A busbar joint has copper contacts whose paired fingers grip a bar tip. We need the clip that presses each pair together, with about 20 N on each finger, for the life of the trunking and beside bars at 85 °C. It carries no current by design. Eight per joint make 240,000 a year.

Depths run from the roof of the moulded pocket, which is 9.5 mm wide at the roof, 9.8 mm at its mouth, and 14.6 mm deep. The fingers measure 6.6 mm across their outsides, and their upper edges are 3 mm down. From 12.6 mm down their lower edges flare, to 7.4 mm across at 14.3 mm. They touch the bar between 10.3 and 12.6 mm down, so press there. A plastic strip lies between them from 2 mm down; pass above it. With a bar in, the strip leaves the contact 0.15 mm of float to either side.

Along the run, the clip has 10.2 mm between a rib and the fingers' flared tips.

A U-shaped clip over both fingers balances its own force, so the plastic pocket need not bear it. Hard 301 strip keeps its spring at 85 °C and does not rust. It is 10 mm wide, to fill the 10.2 mm available, and 0.5 mm thick. Clips are sheared from strip and formed; the inside radii of 2 mm, four thicknesses, suit hard strip.

The legs lean in 6.5 degrees past square. Their closest point is 11.8 mm down, where the fingers touch the bar. There they stand 5.95 mm apart against 6.6 mm of finger, 0.3 mm a side. The free legs are bent 4 degrees further, which adds about 10 x tan 4° = 0.7 mm. At an estimated 21 N/mm a leg, still to be tested, that gives 21 N. The stress in the web is about 21 x 11.5 / 0.417 = 580 MPa, which hard 301 bears.

The feet turn out to 7.5 mm apart, about 8.3 mm in place, so they clear the fingers' flared lower edges. The web lies against the roof, above the plastic strip.

The feet need room in the pocket too, so the straight end of each foot (CLASP_LEG) is only 1 mm long. They measure 8.4 mm over their outsides; the fingers push each leg out 0.3 mm and turn it about 2 degrees, which adds 0.1 mm at the foot: 8.4 + 2 x 0.3 + 2 x 0.1 = 9.2 mm. The pocket is 9.8 mm wide there, so 0.3 mm is left a side, and the contact floats 0.15 mm: the feet stay clear of the pocket. With straight ends of 1.5 mm they would measure about 9.7 mm in place and leave 0.05 mm a side, and a foot could press on the pocket.

The part in OpenSCAD (millimetres):

```openscad
// Contact spring. The pocket's roof is at z = GASKET_SET, and the legs point down from it.
// Each leg is drawn 0.3 into its finger, and when free is bent 4 degrees further still: about 21 N.

$fn = 96;

GASKET_SET = 2.1;
CLASP_W = 10;
CLASP_T = 0.5;
CLASP_Z = GASKET_SET - CLASP_T;
CLASP_FOLDS = [[2, -96.5, 2], [8.8, 35, 2]];  // flat, angle, inner radius
CLASP_LEG = 1;  // short, so that the feet clear the pocket as the contact floats

function along(heading) = [cos(heading), sin(heading)];
function left_of(heading) = [-sin(heading), cos(heading)];

// One face of the strip, from point at to the tip of the leg.
function face_points(at, heading, rise, t, folds, leg, i = 0) =
    i == len(folds) ? [at, at + leg * along(heading)] :
    let (
        flat = folds[i][0],
        angle = folds[i][1],
        radius = folds[i][2] + (angle > 0 ? t - rise : rise),
        start = at + flat * along(heading),
        to_centre = sign(angle) * radius,
        centre = start + to_centre * left_of(heading),
        steps = ceil($fn * abs(angle) / 360),
        arc = [for (k = [0 : steps]) centre - to_centre * left_of(heading + angle * k / steps)]
    )
    concat(
        [at],
        [for (k = [0 : steps - 1]) arc[k]],
        face_points(arc[steps], heading + angle, rise, t, folds, leg, i + 1)
    );

// Section of a strip that is folded alike on both sides of x = 0.
module bent_section(t, z, folds, leg) {
    lower = face_points([0, z], 0, 0, t, folds, leg);
    upper = face_points([0, z + t], 0, t, t, folds, leg);
    half = concat(lower, [for (i = [len(upper) - 1 : -1 : 0]) upper[i]]);

    union() {
        polygon(half);
        mirror([1, 0]) polygon(half);
    }
}

module spring() {
    rotate([90, 0, 90])
        linear_extrude(height = CLASP_W, center = true)
            bent_section(CLASP_T, CLASP_Z, CLASP_FOLDS, CLASP_LEG);
}

spring();
```
